Design the arm that hangs one side of a drone's camera gimbal on two rubber dampers. Positions are from the crossing of the gimbal's axes, lengthwise and outward; heights are from the beam's own middle.

- The gimbal's frame offers a flat seat 45.5 mm out, in a channel 11.3 mm high that runs from 43 to 58.5 mm behind. Its two screws, 2.2 mm thread-forming with 4.2 mm heads, stand 47.5 and 54 mm behind.
- The dampers stand upright 55 mm out, one 5 mm ahead and one 36 mm behind. Each has a groove 6 mm across and 3 mm high, centred on the middle.
- The gimbal weighs 355 g, and the aircraft can pull twice its weight.
- Each damper gives 1.3 N/mm; upright, the beam should be much stiffer.
- A fixed wall begins 51.5 mm out beside the channel, from 44 mm behind on. Ahead of that it stands 61.8 mm out, but for a screw boss that begins 53.7 mm out and runs from 2 to 9 mm behind. 2.5 mm must stay free for swaying.
- 600 a year, for left and right.

The wall and the sway leave 3.5 mm of thickness outside the seat, so I take all of it and gain stiffness from height.

The beam is a flat bar, 3.5 × 11 mm and 68 long, printed in PA12. At twice the weight, a damper carries about 1.7 N. The front one acts 48 mm ahead of the channel. There the bar's bending alone gives about 18 N/mm upright. The damper also stands 7.75 mm outside the bar's middle and twists it, which brings this down to about 11 N/mm. That is still some eight times the damper, so the damper does the work. Sideways it gives only about 1.8 N/mm and bends along with the rubber; the wall allows no thicker bar in the channel, nor do the dampers, 10 mm across, where they stand.

Two ears, 3 mm thick, reach out to the dampers. Their 6 mm holes fit the grooves, with 1.3 mm of material round them, and the rubber is pulled through without a fastener. The sway allows no more: with 1.6 mm round the holes, the ears would end 2.2 mm from the outer wall, and the front one 2.4 mm from the screw boss. With 1.3 mm they keep 2.5 and 2.7 mm free.

The screw heads sink into the bar and leave 1.6 mm beneath them.

All features are symmetrical about the middle, so the same piece turned over fits the other side.

CAD program (build123d, mm):

```python
"""Gimbal beam. Reaches forward from the frame and has an ear for each of two dampers; turned over, it serves the other side."""

from build123d import *

GIMBAL = (0, -140, 48)
ROLL_MOTOR = (32, 11.5)
YOKE_Y = 48
YOKE_T = 3
DRUM_BACK = YOKE_Y + YOKE_T + ROLL_MOTOR[1]
DAMPERS = [(s * 55, y) for s in (1, -1) for y in (-145, -104)]
EAR = (70, 73)
DAMPER_NECK = 6
EAR_HALF = 4.3  # leaves 2.5 to the outer wall for swaying
BEAM_X = 45.5
BEAM_T = 3.5
BEAM_HALF = 5.5
BEAM_SEAT = 1.6
BEAM_SCREWS = (47.5, 54)
BEAM_END = DRUM_BACK - 4
ADD = Mode.ADD
CUT = Mode.SUBTRACT
HERE = Location()


def outline(corners, grow=0):
    """A face through corners (u, v) or (u, v, radius)."""
    face = Face(Wire.make_polygon([c[:2] for c in corners]))
    for u, v, radius in (c for c in corners if len(c) > 2 and c[2]):
        face = face.fillet_2d(radius, [face.vertices().sort_by_distance((u, v, 0))[0]])
    return Face(face.outer_wire().offset_2d(grow, kind=Kind.INTERSECTION)) if grow else face


def oblong(u0, u1, v0, v1, radius=0):
    return outline([(u0, v0, radius), (u1, v0, radius), (u1, v1, radius), (u0, v1, radius)])


def disc(d, at=(0, 0)):
    return Face(Wire.make_circle(d / 2, Plane(origin=(*at, 0))))


def across(axis, at):
    return {"x": Plane.YZ.offset(at), "y": Plane.XZ.offset(-at), "z": Plane.XY.offset(at)}[axis].location


def prism(axis, sketch, start, end, mode=ADD, on=HERE):
    way = Vector(*(axis == k for k in "xyz"))
    faces = [on * across(axis, start) * face for face in (sketch if isinstance(sketch, list) else [sketch])]
    extrude(faces, amount=end - start, dir=(on * Location(way)).position - on.position, mode=mode)


def rod(axis, d, start, end, spots=((0, 0),), mode=ADD, on=HERE):
    prism(axis, [disc(d, spot) for spot in spots], start, end, mode, on)


ears, outside = [(x, y - GIMBAL[1]) for x, y in DAMPERS[:2]], BEAM_X + BEAM_T
with BuildPart() as part:
    prism("z", outline([(BEAM_X, ears[0][1] - EAR_HALF, 1.5), (outside, ears[0][1] - EAR_HALF), (outside, BEAM_END, 1),
                        (BEAM_X, BEAM_END)]), -BEAM_HALF, BEAM_HALF)
    prism("z", [oblong(outside - 2, x + EAR_HALF, y - EAR_HALF, y + EAR_HALF, 1) for x, y in ears],
          (EAR[0] - EAR[1]) / 2, (EAR[1] - EAR[0]) / 2)
    rod("z", DAMPER_NECK, -BEAM_HALF, BEAM_HALF, ears, CUT)
    rod("x", 2.5, BEAM_X, outside, [(y, 0) for y in BEAM_SCREWS], CUT)
    rod("x", 4.5, BEAM_X + BEAM_SEAT, outside, [(y, 0) for y in BEAM_SCREWS], CUT)

result = part.part
```
